A teaching robot's shoulders, arms, head and battery stand on this one upright, of which 5,000 a year are made. Take as datum the point midway between two M4 studs, 16 mm apart across the robot, that stand 6 mm out of the level base beam: the shoulder beam's underside takes two M4 screws at x ±8, y −12.7 (forward), z 131.9 mm and tips forward by 5.5°, with its rear flange 5 mm behind the screws and a 2 mm radius in the corner, while the controller offers a fork, 28.1 mm wide inside, with a cross hole for an M4 screw at y −5.4, z 66.3 mm. The studs and the shoulder's screws are held by two tapped steel strips, 23 mm long, 7 mm wide and 4 mm thick, that lie inside the upright on its end flanges and reach 2.9 mm forward of the threads, with a bevel there to clear the bend. A pupil may push the head with 10 N from front or back, 172 mm above the datum.

The push makes 1.7 N m at the base. In the 2 mm sheet just above a folded foot, 20 mm wide between its relief notches, that would be about 125 MPa, so the fork must share it: it takes 10 × 172 / 66 = 26 N, which leaves the foot about 16 N sideways.

I stamp the part from 2 mm aluminium 5052-H32 and fold it to a channel 28 mm wide, 10 mm deep and 132 mm long, open to the back. The 28 mm fit the fork with 0.05 mm a side. The foot is folded by 84.5°, so that it lies flat while the channel leans 5.5°; the top is folded square.

The top flange is only 8.4 mm long, and the side flanges stop 2.5 mm short, to clear the shoulder beam's inner radius. A 4.2 mm hole in each side flange, 6 mm behind the front face, takes the fork's screw. This pair touches the bends, and the four holes of the end flanges reach up to 1.1 mm into them, so I drill all six after folding; stamped before, they would be drawn oval. Slots and 8 mm holes at 16 mm pitch serve for attachments. At the slots just above the fork the push gives about 18 MPa, and in the 20 mm neck between the relief notches of the top fold, 47 mm below the push, about 35 MPa.

The model, in CadQuery:

```python
"""Spine. x runs up its length from the middle, and z points forward from its front face; the datum between the studs is at x -66.5, z -5."""

import math
import cadquery as cq

GRID = 8
HOLE = 4.2
BIG_HOLE = 8
SHEET, BEND_R = 2, 2
BEND_ZONE = SHEET + BEND_R
CHANNEL_W, CHANNEL_H = 28, 10
SPINE_L = 132
END_HOLE = 5  # holes of the end flanges, below the web
SLOT_ROW, SLOT_DROP = 7, 6  # where a slot ends on the web and on the flange
CORNER_GAP, RELIEF, FLANGE_R = 0.2, 2, 1
END_W = CHANNEL_W - 2 * (SHEET + CORNER_GAP)
SPINE_END, SPINE_SIDE_GAP = 8.4, 2.5  # the spine's top fits inside the shoulder beam
LEAN = 5.5  # of spine, shoulders and head


def grid_row(count, pitch=GRID):
    return [(k - (count - 1) / 2) * pitch for k in range(count)]


def end_flange(side, bend, flange):
    """An end flange with its bend, from the end of the web; the bend is in radians."""
    c, s = math.cos(bend), math.sin(bend)
    bend_x = SPINE_L / 2 - BEND_ZONE * math.tan(bend / 2)
    tip_x, tip_z = SPINE_L / 2 + flange * c, -flange * s

    def on_bend(radius, angle):
        return side * (bend_x + radius * math.sin(angle)), radius * math.cos(angle) - BEND_ZONE

    return (
        cq.Workplane("XZ")
        .moveTo(side * root_x, 0)
        .lineTo(*on_bend(BEND_ZONE, 0))
        .threePointArc(on_bend(BEND_ZONE, bend / 2), on_bend(BEND_ZONE, bend))
        .lineTo(side * tip_x, tip_z)
        .lineTo(side * (tip_x - SHEET * s), tip_z - SHEET * c)
        .lineTo(*on_bend(BEND_R, bend))
        .threePointArc(on_bend(BEND_R, bend / 2), on_bend(BEND_R, 0))
        .lineTo(side * root_x, -SHEET)
        .close()
        .extrude(END_W / 2, both=True)
    )


slots = grid_row(8, 2 * GRID)
big_holes = grid_row(7, 2 * GRID)
side_l = SPINE_L - 2 * SPINE_SIDE_GAP
root_x = SPINE_L / 2 - BEND_ZONE - RELIEF
mid_y = (CHANNEL_W - SHEET) / 2

# web and side flanges
inside = (
    cq.Workplane("XY", origin=(0, 0, -(CHANNEL_H + SHEET) / 2))
    .box(side_l, CHANNEL_W - 2 * SHEET, CHANNEL_H - SHEET)
    .edges("|X and >Z")
    .fillet(BEND_R)
)
beam = (
    cq.Workplane("XY", origin=(0, 0, -CHANNEL_H / 2))
    .box(side_l, CHANNEL_W, CHANNEL_H)
    .edges("|X and >Z")
    .fillet(BEND_ZONE)
    .cut(inside)
    .edges("|Y and <Z")
    .fillet(FLANGE_R)
)
beam = beam.cut(
    cq.Workplane("XY")
    .pushPoints([(side * SPINE_L / 2, 0) for side in (-1, 1)])
    .rect(2 * (BEND_ZONE + RELIEF), CHANNEL_W)
    .extrude(-BEND_ZONE)
)

# end flanges
for side, bend, flange in ((-1, math.radians(90 - LEAN), CHANNEL_H), (1, math.radians(90), SPINE_END)):
    c, s = math.cos(bend), math.sin(bend)
    reliefs = (
        cq.Workplane("XY")
        .pushPoints([(side * (root_x + RELIEF / 2), y * CHANNEL_W / 2) for y in (-1, 1)])
        .rect(RELIEF, 2 * BEND_ZONE)
        .extrude(-BEND_ZONE)
    )
    face = cq.Plane((side * (SPINE_L / 2 + END_HOLE * c), 0, -END_HOLE * s), (0, 1, 0), (side * s, 0, c))
    holes = (
        cq.Workplane(face)
        .rarray(2 * GRID, 1, 2, 1)
        .circle(HOLE / 2)
        .extrude(SHEET + 0.5, both=True)
    )
    beam = beam.union(end_flange(side, bend, flange)).cut(reliefs).cut(holes)

# holes and slots of the web
beam = beam.cut(
    cq.Workplane("XY")
    .pushPoints([(x, 0) for x in big_holes])
    .circle(BIG_HOLE / 2)
    .extrude(-BEND_ZONE)
)
beam = beam.cut(
    cq.Workplane("XY")
    .pushPoints([(x, y * CHANNEL_W / 2) for x in slots for y in (-1, 1)])
    .slot2D(CHANNEL_W - 2 * SLOT_ROW + HOLE, HOLE, 90)
    .extrude(-BEND_ZONE)
)

# the slots run on into the side flanges
for y in (-mid_y, mid_y):
    flange_plane = cq.Workplane("XZ", origin=(0, y, 0))
    beam = beam.cut(
        flange_plane
        .pushPoints([(x, -(SLOT_DROP + BEND_ZONE) / 2) for x in slots])
        .slot2D(SLOT_DROP - BEND_ZONE + HOLE, HOLE, 90)
        .extrude(SHEET, both=True)
    )
    # for the fork's screw
    beam = beam.cut(
        cq.Workplane("XZ", origin=(0, y, 0))
        .center(0, -SLOT_DROP)
        .circle(HOLE / 2)
        .extrude(SHEET, both=True)
    )

result = beam
```
